- Keeps water, grit and cement that a wheel throws up away from the electrics beside it.
- Datum: centre of the wheel's slot, on top of the base plate. The slot is 146 long and 88 wide, with corners of radius 5.
- The wheel is 154 mm in diameter and 82 wide. Its axis lies 43.3 below the datum, so its top stands 33.7 above the plate.
- The plate has M4 threads at (81, 17) and (−81, −17), reached from above.
- Posts stand beside the long sides, the nearest 47 from the datum on one side and 48 on the other. At one end a sensor's nut comes within 76.8 of it.
- It bears no load but splash and the odd knock from a stone or a hand.
- The robot vibrates on ribbed bars; nothing may touch the wheel.
- 100 a year.

A thin closed hood is all that is asked. At 100 a year an injection mould would not pay for itself, so it is printed in PA12 powder, which needs no supports inside and takes knocks well.

The inside matches the slot, 146 × 88 mm, so no ledge collects dirt, but for a sliver of plate up to 2 mm wide in each of the slot's round corners. The roof is an arc that rises to 38 mm, 4.3 mm over the wheel. At the plate the wheel's chord is 127 mm, which leaves 9 mm at each end. An arched roof follows the wheel and takes less room than a square box.

The walls are 2 mm thick; only the roof thins, from 2 mm at its crown to 1.6 mm where it meets the ends, which still prints well and takes a knock. Two lugs, 3 mm thick, reach the M4 threads at opposite ends. They hold the hood against turning and leave the long sides free for neighbours. The outside, 150 × 92 mm, clears the posts by 1 and 2 mm and the sensor's nut by 1.8 mm. The lower edge stands flat on the plate, and the open bottom lets what is thrown up fall back through the slot.

CAD program (CadQuery, mm):

```python
"""Support wheel box."""

import math
import cadquery as cq

CLEAR = {2: 2.4, 2.5: 2.9, 3: 3.4, 4: 4.5, 5: 5.5, 6: 6.6, 8: 9, 10: 11}  # ISO 273 clearance holes
FLANGE_D = 154
FLANGE_T = 6
TREAD_W = 70
WHEEL_SLOT_L = FLANGE_D - 8
SUPPORT_SLOT_W = TREAD_W + 2 * FLANGE_T + 6
BOX_H, BOX_WALL, BOX_LUG, BOX_SCREWS = 38, 2, (9, 3), [(81, 17), (-81, -17)]  # a box over each wheel keeps what it throws up out of the electrics
width = SUPPORT_SLOT_W


def hood(wall):
    half = WHEEL_SLOT_L / 2 + wall
    return (
        cq.Workplane("XZ")
        .moveTo(half, BOX_LUG[1])
        .lineTo(half, 0)
        .lineTo(-half, 0)
        .lineTo(-half, BOX_LUG[1])
        .threePointArc((0, BOX_H + wall), (half, BOX_LUG[1]))
        .close()
        .extrude(width / 2 + wall, both=True)
    )


lugs = (
    cq.Workplane("XY")
    .pushPoints([(x - math.copysign(BOX_LUG[0] / 2, x), y) for x, y in BOX_SCREWS])
    .slot2D(2 * BOX_LUG[0], BOX_LUG[0])
    .extrude(BOX_LUG[1])
)
holes = cq.Workplane("XY").pushPoints(BOX_SCREWS).circle(CLEAR[4] / 2).extrude(BOX_LUG[1])

box = lugs.cut(holes).union(hood(BOX_WALL)).cut(hood(0))

result = box
```
